Behind each ankle of a walking robot a drive's drum, 94 mm across, sticks out to the rear, and its end needs a cover against dust and knocks in a dry laboratory. Counted from the drive's output face, the end cap's face lies at 100 mm; on it stands a stub with the encoder inside, 33 mm across for 1.5 mm and then 30 mm across up to 108.5 mm, and round the stub are three M3 threads on a 41 mm circle. A 7 mm cable leaves the drum's underside at 94.5 mm, straight across from one of these threads, and has to come out through the cover, which is needed four times a year.

The hood is a hollow box with a lip turned in round the drum, a shape that a cutter reaches badly and a powder printer makes in one go. PA12 stands knocks, and four a year pay for no mould.

It is 100 mm square and 53 mm deep, with 2 mm walls. The lip at its mouth is 3 mm thick and has a 94.6 mm hole, so it follows the drum with 0.3 mm of play all round.

Inside, a thick ring 50 mm across stands between the end wall and the drive's cap. The three countersunk screws go through it and press on solid nylon; without it they would pull the 2 mm wall in. The ring's bore clears the encoder's stub.

A 10 mm slot in one side, open at the mouth, passes the cable. The hood can therefore go on and off with the cable connected. But the slot alone would stay open beside the cable and for 33 mm from there to the mouth, and let dust in to the drive's end. Once the hood is on, a strip of adhesive tape 20 mm wide and 65 mm long, slit from one end to go round the cable, closes it. The slot cuts through the lip too, and leaves a hole 10 mm wide and 3 mm high there between the hood's side and the drum. The strip therefore starts 5 mm beyond the slot's closed end and runs on past the mouth, pressed down over the lip and 13 mm onto the drum. It comes off before the hood does, and a new one goes on each time.

The model, in FreeCAD:

```python
"""Ankle hood."""

import math

import FreeCAD as App
import Part
from FreeCAD import Vector

GAP = 1.5  # height of the stub's wide root over the drive's cap


def box(x0, x1, y0, y1, z0, z1, radius=0):
    """An upright box, its vertical edges rounded."""
    solid = Part.makeBox(x1 - x0, y1 - y0, z1 - z0, Vector(x0, y0, z0))
    if radius:
        solid = solid.makeFillet(radius, [e for e in solid.Edges if e.BoundBox.ZLength > 1])
    return solid


def disc(d, z0, z1):
    return Part.makeCylinder(d / 2, z1 - z0, Vector(0, 0, z0))


def polar(radius, angle):
    return radius * math.cos(math.radians(angle)), radius * math.sin(math.radians(angle))


def every(count, start=0):
    return [start + k * 360 / count for k in range(count)]


def sunk_hole(d, clear, grip, x, y, z):
    """A countersunk clearance hole; z is level with the top of the screw's head, grip is what the screw clamps."""
    neck, foot = clear / 2 - 1.12 * d, -grip - 0.3
    head = Part.makeCone(clear / 2, 1.12 * d + 1, 1 - neck, Vector(x, y, z + neck))
    shank = Part.makeCylinder(clear / 2, neck - foot, Vector(x, y, z + foot))
    return head.fuse(shank)


BALL_WIDTH = 5  # of the shaft bearings
SUPPORT = (30, 35.8, 42, 7)  # thin-section bearing: bore, inner ring, outside, width; the stub is sized for one, though none sits on it here
TRUNNION_D = SUPPORT[0] - 0.03
TRUNNION_H = SUPPORT[3]
TRUNNION_ROOT = 33

# Leg drive. Its z axis runs inward from the output hub's face.
LEG_D = 94  # housing
LEG_FLANGE_T = 7  # output hub
LEG_ROLLER_W = 13  # crossed roller bearing
LEG_CUP_L = 21.8  # flexspline: length to the spline
LEG_SPLINE_W = 10  # circular spline
LEG_WAVE_RISE = 5.2  # wave generator's hub
LEG_STACK, LEG_WINDING = 13, 5.5  # motor: stack, end winding
LEG_LID = 7  # the cap's thickness

z_roller = LEG_FLANGE_T + 2.5
z_washer = z_roller + LEG_ROLLER_W
z_cup = z_washer + 4
z_spline = z_cup + LEG_CUP_L
z_carrier = z_spline + LEG_SPLINE_W
z_wave = z_carrier + LEG_WAVE_RISE
z_ball = z_wave + 1.5
z_stack = z_ball + BALL_WIDTH + 3.5
z_cap = z_stack + LEG_STACK + LEG_WINDING + 1
LEG_LENGTH = z_cap + LEG_LID

DRIVE_COVER_T, DRIVE_COVER_BOSS = GAP + TRUNNION_H + 2, 50
COVER_TOP = LEG_LENGTH + DRIVE_COVER_T

half, start = LEG_D / 2 + 3, z_carrier

hood = box(-half, half, -half, half, start, COVER_TOP + 1, 6)
hood = hood.cut(box(2 - half, half - 2, 2 - half, half - 2, start + 3, COVER_TOP - 1, 4))
hood = hood.cut(disc(LEG_D + 0.6, start, start + 3))

boss = disc(DRIVE_COVER_BOSS, LEG_LENGTH, COVER_TOP - 1)
boss = boss.cut(disc(TRUNNION_D + 0.6, LEG_LENGTH, COVER_TOP - 1))
hood = hood.fuse(boss).removeSplitter()
hood = hood.cut(disc(TRUNNION_ROOT + 0.8, LEG_LENGTH, LEG_LENGTH + GAP + 0.5))

for angle in every(3):
    x, y = polar(41 / 2, angle)
    hood = hood.cut(sunk_hole(3, 3.4, DRIVE_COVER_T + 1, x, y, COVER_TOP + 1))

hood = hood.cut(box(-half, 4 - half, -5, 5, start, LEG_LENGTH + 2))  # for the cable; tape closes the rest once the hood is on

result = hood
Part.show(result)
```
